Design the pipe that turns a vacuum pump's outlet from horizontal to upright, where the backing hose connects. Distances are from the pump's vertical axis; heights are from the outlet's horizontal centreline.

- Inlet end: a conical duct ends at 190 mm, height 0, pointing outward. It is 42.4 mm outside and 39.4 mm inside, stainless 304.
- Upper end: a hose fitting with the same two diameters starts at 130 mm height, on a vertical axis at 270 mm.
- Nearly three turns of 6 mm cooling tube, 17 mm apart, lie round the upright part. They end at a water fitting at 119 mm height, shaped to a 42.4 mm pipe.
- A 5 mm bracket plate is attached underneath, at 208 to 213 mm, over a width of 27 mm. It passes on a 100 N pull toward the pump, 86 mm below the centreline.
- Vacuum inside, 1 bar outside, some warm oil vapour.
- 300 a year.

Both ends ask for 42.4 mm outside and 39.4 mm inside, which is a tube with a 1.5 mm wall. One bent length of 304 tube therefore does the job, with one weld at each end and no step in the bore.

The bend has a radius of 76 mm, or 1.8 tube diameters. Over a mandrel the tube stays round at that radius. The horizontal run is 80 mm long, so 4 mm of straight tube remains before the weld to the duct, and the ends meet squarely.

Above the bend 54 mm stays straight. The water fitting and nearly all of the cooling turns lie there, because both are shaped to a straight pipe.

The bracket's pull bends the tube by 100 N × 86 mm = 8.6 N·m. With a section modulus of π × 20.45² × 1.5 = 1,970 mm³ that is 4.4 MPa. Air pressure adds a hoop stress of 0.1 × 21.2 / 1.5 = 1.4 MPa, so the tube as a whole has ample strength.

The wall at the bracket does not, as the neck holds it over only 27 mm. The neck meets the tube 66 mm above the pull, so 6.6 N·m enters the wall over a width of 27 mm. Taken as a line load, with half going to each side, that is 6,600 / 27 / 2 = 122 N·mm per mm, or 6 × 122 / 1.5² = 325 MPa, where 304 yields at about 205 MPa. The plate's thickness and its weld spread the load, so the true peak is lower, but no sure margin is left. The bracket's designer is therefore asked to widen the neck to 52 mm and carry it up both sides of the tube to its centreline, with the weld along this whole half circle. The load then runs along the wall instead of bending it at one spot.

The centroid of that weld lies 13.5 mm below the centreline, so the pull turns it by 100 × (86 − 13.5) = 7,250 N·mm. Its modulus as a line is 21.2³ × (π/2 − 4/π) / 13.5 = 210 mm², which gives 7,250 / 210 = 35 N per mm of weld, or 35 / 1.5 = 23 MPa in the wall. The pipe relies on this wider neck and must not be welded to the 27 mm one, but needs no change of its own for it. The model below shows only the tube, since the neck is part of the bracket.

The part in OpenSCAD (millimetres):

```openscad
// Foreline elbow. X = 0 is the pump's axis; Z = 0 is the pump's underside,
// 168 mm below the outlet's horizontal centreline.

$fn = 192;
eps = 0.01;

WALL = 1.5;
FORE_Z = 168;
FORE_X = 270;
FORE_TOP = 330;
FORE_D = 42.4;
ELBOW_R = 76;
CONE_END = 190;
SPIGOT_L = 32;
FORE_BORE = FORE_D - 2 * WALL;
SPIGOT_Z = FORE_TOP - SPIGOT_L;

BEND_X = FORE_X - ELBOW_R;
BEND_Z = FORE_Z + ELBOW_R;

// Solid rod along the foreline axis, lengthened by extra at both ends
module foreline_rod(d, extra = 0) {
    translate([CONE_END - extra, 0, FORE_Z])
        rotate([0, 90, 0])
            cylinder(d = d, h = BEND_X - CONE_END + extra + eps);

    translate([BEND_X, 0, BEND_Z])
        rotate([90, 0, 0])
            rotate([0, 0, -90])
                rotate_extrude(angle = 90)
                    translate([ELBOW_R, 0])
                        circle(d = d);

    translate([FORE_X, 0, BEND_Z - eps])
        cylinder(d = d, h = SPIGOT_Z - BEND_Z + extra + eps);
}

module elbow() {
    difference() {
        foreline_rod(FORE_D);
        foreline_rod(FORE_BORE, extra = 1);
    }
}

elbow();
```
